A bundle of welding leads and gas hose, 19 mm thick, leaves a robot's cast turret through a 34 mm opening. This part closes the opening and holds the bundle's cable gland.
- Casting: a flat land with four M4 threads on a 40 × 54 mm rectangle round the opening. The land is free for 30 mm to each side of the centre and 40 mm up and down.
- Gland: M25 × 1.5, stub 8 mm long, 31 mm across outside. It is screwed in from outside once the part is mounted, with no access from behind.
- Load: less than 1 kg of hanging bundle, tugged at every move of the arm.
- Welding shop, spatter, 0 to 45 °C.
- Quantity: 400 a year.

With no access from behind, a lock nut can't be held, so the gland's thread has to be in the part itself. Steel sheet of 4 mm gives M25 × 1.5 about 2.7 turns, enough for a bundle of under 1 kg, and doesn't bend under its tugs.

The outline is 54 × 68 mm, which leaves 7 mm from each screw's centre to the edge and stays on the land. The four holes are 4.5 mm for M4, and the corners are rounded to 5 mm.

A laser cuts outline and holes; the centre is then tapped. Powder coating keeps rust off, with the thread masked so that the gland still screws in.

CAD program (build123d, mm):

```python
"""Gland plate."""

from collections import namedtuple
from math import radians, tan
from build123d import *

X, Y, Z = Vector(1, 0, 0), Vector(0, 1, 0), Vector(0, 0, 1)
Cut = namedtuple("Cut", "kind up at d depth rise", defaults=(0, 0))
Gland = namedtuple("Gland", "bore thread stub outer length")


def facing(at, up):
    """The plane at a point that looks along `up`."""
    return Plane(at, x_dir=Y if abs(Vector(up).X) > 0.999 else X - Vector(up) * Vector(up).X, z_dir=up)


def spots(at, up, places):
    return [facing(at, up).from_local_coords(place) for place in places]


def grid_of(at, up, length, width):
    return spots(at, up, [(i * length / 2, j * width / 2) for i, j in ((-1, -1), (1, -1), (1, 1), (-1, 1))])


LEAD_IN = 0.5
WINDOW_R = 4.5
LAND_R = 10.5
PITCH = {3: 0.5, 4: 0.7, 5: 0.8, 6: 1, 8: 1.25, 10: 1.5, 12: 1.5, 16: 2, 20: 1.5, 25: 1.5, 32: 1.5}  # glands and inlets have fine threads
CLEARANCE = {3: 3.4, 4: 4.5, 5: 5.5, 6: 6.6, 8: 9, 10: 11}
CORD_GROOVE = (2.7, 1.6)
GLAND_PLATE = (54, 68)
GLAND_PLATE_HOLES = (40, 54)
PLATE_SHEET = 4
HOSE_GLAND = Gland(19, 25, 8, 31, 18)
GLAND_PLATE_CUTS = {"screws": Cut("round", -Z, grid_of(Vector(), Z, *GLAND_PLATE_HOLES), CLEARANCE[4], 5), "gland": Cut("tap through", -Z, [Vector()], HOSE_GLAND.thread, 5)}


def turned(profile, at=(0, 0, 0), up=Z):
    """A body of revolution from corners (radius, height, fillet)."""
    with BuildPart() as body:
        with BuildSketch(Plane.XZ) as section:
            Polygon(*[p[:2] for p in profile], align=None)
            for corner in (p for p in profile if len(p) > 2):
                fillet(section.vertices().sort_by_distance(corner[:2])[0], corner[2])
        revolve(axis=Axis.Z)
    return facing(at, up) * body.part.solid()


def tap_drill(d):
    return round(d - PITCH[d] + 0.01, 1)


def ream_drill(d):
    return round(d - 0.2, 1) if d < 13 else round(d) - 0.25


def drilled_depth(cut):
    return cut.depth + {"tap": 3 * PITCH.get(cut.d, 0), "tap through": 2 * PITCH.get(cut.d, 0), "ream": 2}.get(cut.kind, 0)


def cut_shape(cut):
    """What one machined feature takes away, below z = 0."""
    top = cut.rise + 0.5 * bool(cut.rise)
    if cut.kind in ("flat", "window", "keyway"):
        with BuildPart() as room:
            with BuildSketch(Plane.XY.offset(top)):
                if cut.kind == "keyway":
                    SlotOverall(*reversed(cut.d), rotation=90)
                else:
                    RectangleRounded(*cut.d, WINDOW_R if cut.kind == "window" else LAND_R)
            extrude(amount=-top - cut.depth)
        return room.part
    r, depth = cut.d / 2, drilled_depth(cut)
    if cut.kind == "groove":
        return turned([(r, 0), (r, -depth), (r + CORD_GROOVE[0], -depth), (r + CORD_GROOVE[0], 0)])
    if cut.kind == "seat":
        wall = [(r + LEAD_IN, 0), (r, -LEAD_IN), (r, -depth), (0, -depth)]
    elif cut.kind in ("tap", "ream"):
        core = tap_drill(cut.d) / 2 if cut.kind == "tap" else ream_drill(cut.d) / 2
        wall = [(r, top), (r, -cut.depth), (core, -cut.depth), (core, -depth), (0, -depth - core * tan(radians(20)))]
    else:
        wall = [(r, top), (r, -depth), (0, -depth - r * tan(radians({"drill": 20, "jig ream": 31}.get(cut.kind, 0))))]
    return turned([(0, top), *wall])


def machine(cuts):
    """Takes a table of machined features out of the part being built."""
    for cut in cuts.values():
        shape = cut_shape(cut)
        with Locations(*[facing(at, cut.up) for at in cut.at]):
            add(shape, mode=Mode.SUBTRACT)


with BuildPart() as plate:
    with BuildSketch():
        RectangleRounded(*GLAND_PLATE, 5)
    extrude(amount=PLATE_SHEET)
    machine(GLAND_PLATE_CUTS)

result = plate.part
```
